A robot's spring balancer has a hardened and ground 40 mm rod that slides out through the nose of an iron can. I need the guide for it, 1,500 a year. The nose has a 50 mm bore, which runs 56 mm through to the springs, behind a machined face 86 mm across; use that face as datum. A rod wiper, 40 × 50 × 7 mm, has to sit at the outer end and keep iron dust and coolant off the sliding surface.

The stroke is 143 mm at up to 0.22 m/s, many times an hour. The springs pull along the rod, so the side load stays under 1 kN. A piston guides the rod's other end.

Phosphor bronze runs well on a hardened rod as long as it is greased, and iron on steel would scuff. A plain bore has nowhere to hold grease, and would run dry and wear. So the bore has two ring grooves, 3 mm wide and 1 mm deep, with their middles 20 and 40 mm from its inner end. They are packed with grease before the rod goes in. The bush is turned from hollow bar in two chuckings.

It slides on 59 mm of length. At 1 kN that is 1,000 / (59 × 40) = 0.4 MPa, or 0.5 MPa on the 53 mm that the grooves leave, very little for bronze, so length serves to guide the rod straight. The bore is turned to 40.08 mm. The outside is 50.04 mm and is pressed into the nose with 0.04 of interference. That closes the bore by about 0.03 and leaves a running play of 0.05, still a free fit on a 40 mm rod. The bush reaches 56 mm deep, flush with the open inner end of the nose. Nothing stops it there, so the flange seats.

That flange is 62 mm across and 10 mm high. It stops the bush on the machined face and holds the wiper in a recess 50 mm wide and 7 mm deep. Dirt is scraped off before it reaches the bronze.

The model, in FreeCAD:

```python
"""Rod bush."""

import FreeCAD as App
import Part
from FreeCAD import Vector

PRESS = 0.04  # interference of pressed pins and bushes

ROD_WIPER = (40, 50, 7)
ROD_D = 40
START, SHOULDER, END = -56, 0, 10
OUTSIDE_R, FLANGE_R = (50 + PRESS) / 2, 62 / 2
BORE_R, WIPER_R = (ROD_D + 0.08) / 2, ROD_WIPER[1] / 2
WIPER_SEAT = END - ROD_WIPER[2]
EDGE = 0.5
GREASE_GROOVES, GROOVE_WIDE, GROOVE_DEEP = (-36, -16), 3, 1  # z of their middles; packed with grease before the rod goes in


def spun(section):
    """A section of points (r, z) revolved about the z axis."""
    points = [Vector(r, 0, z) for r, z in section]
    face = Part.Face(Part.makePolygon(points + points[:1]))
    return face.revolve(Vector(0, 0, 0), Vector(0, 0, 1), 360)


bush = spun([
    # outside, its outer corners chamfered
    (OUTSIDE_R - EDGE, START),
    (OUTSIDE_R, START + EDGE),
    (OUTSIDE_R, SHOULDER),
    (FLANGE_R - EDGE, SHOULDER),
    (FLANGE_R, SHOULDER + EDGE),
    (FLANGE_R, END - EDGE),
    (FLANGE_R - EDGE, END),
    # bore and wiper seat, from the top down
    (WIPER_R + EDGE, END),
    (WIPER_R, END - EDGE),
    (WIPER_R, WIPER_SEAT),
    (BORE_R + EDGE, WIPER_SEAT),
    (BORE_R, WIPER_SEAT - EDGE),
    (BORE_R, START + EDGE),
    (BORE_R + EDGE, START),
])

for z in GREASE_GROOVES:
    bush = bush.cut(Part.makeCylinder(BORE_R + GROOVE_DEEP, GROOVE_WIDE, Vector(0, 0, z - GROOVE_WIDE / 2)))

result = bush
Part.show(result)
```
